- Middle gear of a toy's two-stage drive; each stage reduces 3.5 to 1.
- Datum: the wall that the steel pin stands out of; distances run outward along the pin.
- Pin: 1.0 mm dia, standing out 4.75 mm. The gear turns freely on it at 2,800 rpm.
- Motor pinion: acetal, 8 teeth, module 0.3, 20°, shift +0.4, from 0.45 to 2.65 mm.
- Wheel gear: acetal, 28 teeth, module 0.3, shift -0.4, from 2.85 to 5.75 mm. Its axis lies 120° round the pin from the motor's.
- Both centres: 5.45 mm nominal, 5.40 to 5.50 mm in use.
- A stop faces the larger teeth at 2.25 mm. The housing's radius there is 4.75 mm.
- Torque: 0.42 mN m at stall. Light grease, indoors.
- 400,000 a year.

The two neighbours are acetal, so this gear is nylon; unlike plastics run together with less wear. Both sets of teeth are moulded in one piece, which keeps them in line and needs no joint.

The motor's 8 teeth call for 28 here, 8.8 mm over the tips and 1.5 mm wide. The wheel's 28 call for 8, 2.5 mm long, of which 1.7 mm mesh. At stall the small teeth carry 0.42 / 1.2 = 0.35 N. The small teeth take the +0.4 shift, which reduces undercut at their roots.

A 2.8 mm hub, 0.4 mm high, runs against the wall, so the large teeth never rub on it. With the stop, the gear has 0.35 mm of end play. The bore is 1.05 mm on the 1.0 mm pin, with a cone at the hub end to find the pin. Under the small teeth 0.44 mm of wall remains.

CAD program (build123d, mm):

```python
"""Compound gear."""

import functools
import math
from build123d import *

BORE_D = 1.05
HUB_D = 2.8
MODULE, PINION_TEETH, GEAR_TEETH, SHIFT, PRESSURE_ANGLE = 0.3, 8, 28, 0.4, 20
PINION_TIP_D, PINION_ROOT_D, GEAR_TIP_D, GEAR_ROOT_D = 3.2, 1.94, 8.8, 7.3  # they mesh at centres of 5.38 to 5.53; the bores let these stray from 5.40 to 5.50
COMPOUND_HUB = 0.4
COMPOUND_GEAR_W = 1.5
COMPOUND_L = 4.4
UP = (Align.CENTER, Align.CENTER, Align.MIN)


def teeth(count, shift, root_d, tip_d):
    """An involute outline with one tooth on +x."""
    pitch_r = MODULE * count / 2
    base_r = pitch_r * math.cos(math.radians(PRESSURE_ANGLE))
    involute = lambda r: math.tan(a := math.acos(min(base_r / r, 1))) - a
    thick = MODULE * (math.pi / 2 + 2 * shift * math.tan(math.radians(PRESSURE_ANGLE))) - 0.01
    start = max(base_r, root_d / 2)
    with BuildSketch() as outline:
        with BuildLine():
            for k in range(count):
                at = lambda r, side, k=k: Vector(r, 0).rotate(Axis.Z, 360 * k / count + side * math.degrees(thick / 2 / pitch_r + involute(pitch_r) - involute(r)))
                for side in (-1, 1):
                    Line(at(root_d / 2, side), at(start, side))
                    ThreePointArc(at(start, side), at((start + tip_d / 2) / 2, side), at(tip_d / 2, side))
                Line(at(tip_d / 2, -1), at(tip_d / 2, 1))
                Line(at(root_d / 2, 1), at(root_d / 2, -1, k + 1))
        make_face()
    return outline.sketch


pinion_teeth = functools.cache(lambda: teeth(PINION_TEETH, SHIFT, PINION_ROOT_D, PINION_TIP_D))
gear_teeth = functools.cache(lambda: teeth(GEAR_TEETH, -SHIFT, GEAR_ROOT_D, GEAR_TIP_D))

with BuildPart() as p:
    Cylinder(HUB_D / 2, COMPOUND_HUB, align=UP)
    extrude(Pos(0, 0, COMPOUND_HUB) * gear_teeth(), COMPOUND_GEAR_W)
    extrude(Pos(0, 0, COMPOUND_HUB + COMPOUND_GEAR_W) * pinion_teeth(), COMPOUND_L - COMPOUND_HUB - COMPOUND_GEAR_W)
    Cylinder(BORE_D / 2, COMPOUND_L, align=UP, mode=Mode.SUBTRACT)
    Cone(BORE_D / 2 + 0.3, BORE_D / 2, 0.3, align=UP, mode=Mode.SUBTRACT)

result = p.part
```
